Tools bolt to a welding robot through this part, which must present an ISO 9409-1-40-4-M6 face (50 mm diameter, 25 mm recess, four M6 and a 6 mm dowel on a 40 mm circle) 15 mm in front of the last reducer. The reducer's output has a 52 mm pilot, eight M3 threads 4.5 mm deep and a 4 mm dowel hole, also on a 40 mm circle. It sees 34 N m of twist and up to 56 N m of tilt at peak, tools are changed often, and 1,200 are wanted each year.

Both bolt patterns share one 40 mm circle, and that decides the part. The eight M3 holes start at 22.5°, so each falls beside an M6 thread or a dowel, 7.8 mm from centre to centre. With 6 mm counterbores and 6 mm threads, only 1.8 mm of metal stays between them. I use C45 steel, which also keeps the M6 threads sound through many tool changes.

The part is turned, then all holes are made from the tool side in one clamping. The M3 heads sink 9 mm and leave 6 mm under them, so a 10 mm screw reaches 4 mm into the reducer.

At the back a 57 mm hub carries a 2 mm deep rim that centres on the reducer's pilot. The tool side keeps the standard's 50 mm.

The part in CadQuery (millimetres):

```python
"""Tool flange."""

import cadquery as cq

FLANGE = 105  # wrist centre to the tool flange
LEAD = 0.5  # lead-in chamfer of bores and spigots
PILOT_PLAY = 0.03
TIGHT = 0.02
CLEAR = {3: 3.4, 4: 4.5, 5: 5.5, 6: 6.6, 8: 9, 10: 11, 16: 18}
COUNTERBORE = {3: 6, 4: 8, 5: 10, 6: 11, 8: 15, 10: 18}
DOWEL = dict(d=4)
TWIST_WAVE = dict(out=(52, 18), out_pcd=40, out_count=8, out_screw=3)
WAVE_RECESS = 2
TWIST_UNIT = 72
TOOL = dict(d=50, hub=(57, 7), recess=(25, 4), pcd=40, screw=6, dowel=6)  # ISO 9409-1-40-4-M6
TOOL_THICK, TOOL_SINK = FLANGE - TWIST_UNIT - TWIST_WAVE["out"][1], 9


def tool_flange_profile():
    """ISO 9409-1-40-4-M6; the tool's face lies on z = 0."""
    pilot, seat, (hub, high) = TWIST_WAVE["out"][0] / 2 + PILOT_PLAY / 2, -TOOL_THICK, TOOL["hub"]
    back, recess, rim = seat - WAVE_RECESS, TOOL["recess"][0] / 2, TOOL["d"] / 2
    return [(0, seat), (pilot, seat), (pilot, back + LEAD), (pilot + LEAD, back), (hub / 2, back), (hub / 2, back + high), (rim, back + high),
            (rim, -LEAD), (rim - LEAD, 0),
            (recess + LEAD, 0), (recess, -LEAD), (recess, -TOOL["recess"][1]), (0, -TOOL["recess"][1])]


flange = cq.Workplane("XZ").polyline(tool_flange_profile()).close().revolve(360, (0, 0, 0), (0, 1, 0))

# The tool's screws and dowel
flange = (
    flange.faces(">Z").workplane(origin=(0, 0, 0))
    .polarArray(TOOL["pcd"] / 2, 45, 360, 4)
    .hole(TOOL["screw"])
    .faces(">Z").workplane(origin=(0, 0, 0))
    .pushPoints([(0, TOOL["pcd"] / 2)])
    .hole(TOOL["dowel"] + 0.01)
)

# Clearance holes with counterbores
screw, count = TWIST_WAVE["out_screw"], TWIST_WAVE["out_count"]
flange = (
    flange.faces(">Z").workplane(origin=(0, 0, 0))
    .polarArray(TWIST_WAVE["out_pcd"] / 2, 180 / count, 360, count)
    .cboreHole(CLEAR[screw], COUNTERBORE[screw], TOOL_SINK)
)

# Between two screws of a strain wave unit's output
flange = (
    flange.faces(">Z").workplane(origin=(0, 0, 0))
    .pushPoints([(-TWIST_WAVE["out_pcd"] / 2, 0)])
    .hole(DOWEL["d"] - TIGHT)
)

result = flange
```
